- Damps noise under the roof of a generator set's canopy, above the radiator, and seals the top of the partition that holds back the radiator's hot air.
- Datum: centre of the coolant filler's opening in the roof, on the sheet's underside. x runs toward the air outlet.
- Opening 120 across. The nuts of its six M5 screws hang below the sheet on radius 83, the first 30 degrees from x.
- A stiffener under the roof ends at x -380. The outlet grid's slots start at x 118.
- The partition's top flange lies 20 below the sheet, from x 62 to 97.
- The lining goes in from below, between roof lips that stand 411 to each side of the centre line.
- Beyond the partition the air reaches about 75 °C at full load.
- 400 a year.

The partition's top is 20 below the roof, so foam 20 thick would just fill that height. That would damp, but the foam wouldn't be squeezed: a partition that stands 1 low would leave a gap of 1 along its top, and hot air would leak back through it. So the foam is 25 thick, and the flange squeezes it by 5, or by 4 if the partition stands 1 low. The seal is still to be tested. It is self-adhesive acoustic foam, cut flat from the sheet, and needs no fasteners through the roof.

The pad is 488 long and 814 wide. It starts 2 from the stiffener and ends at x 110. That is 13 past the partition's flange, so the flange's full depth meets foam except at two of the screw holes, and still 8 short of the first outlet slot. Its width leaves 4 on each side as it goes up between the roof's lips.

A 120 hole matches the filler's opening, so the foam doesn't narrow the way to the radiator cap. Round it are six holes of 20 for the screws' nuts. An M5 nut is about 9 across its corners, so a socket fits round it. 13 of foam remains between these holes and the large one.

CAD program (OpenSCAD, mm):

```openscad
// Roof lining. x runs from the set's intake end, so the filler's centre lies at x = CAP_X.
// z = 0 is the glued face, on the sheet's underside, and z points down.

$fn = 96;

FOAM = 25;  // the partition's flange, 20 below the sheet, squeezes it by 5
WIDTH = 900;
FLANGE = 35;
GRID_X = 1955;
CAP_X = 1735;
CAP_BORE = 120;
CAP_SCREW_R = 83;
NUT_HOLE = 20;  // lets a socket round the screws' nuts
BOW_X = [420, 870, 1320];  // hat sections under the roof
BOW_W = 40;
HAT_BRIM = 15;

ROOF_LINING_W = WIDTH - 2 * FLANGE - 16;
BOW_ROOM = BOW_W + 2 * HAT_BRIM + 4;

x_min = BOW_X[2] + BOW_ROOM / 2;
x_max = GRID_X - 110;
eps = 1;

module hole(d) {
    translate([0, 0, -eps])
        cylinder(d = d, h = FOAM + 2 * eps);
}

difference() {
    translate([x_min, -ROOF_LINING_W / 2, 0])
        cube([x_max - x_min, ROOF_LINING_W, FOAM]);

    translate([CAP_X, 0, 0]) {
        hole(CAP_BORE);
        for (a = [30 : 60 : 330])
            rotate([0, 0, a])
                translate([CAP_SCREW_R, 0, 0])
                    hole(NUT_HOLE);
    }
}
```
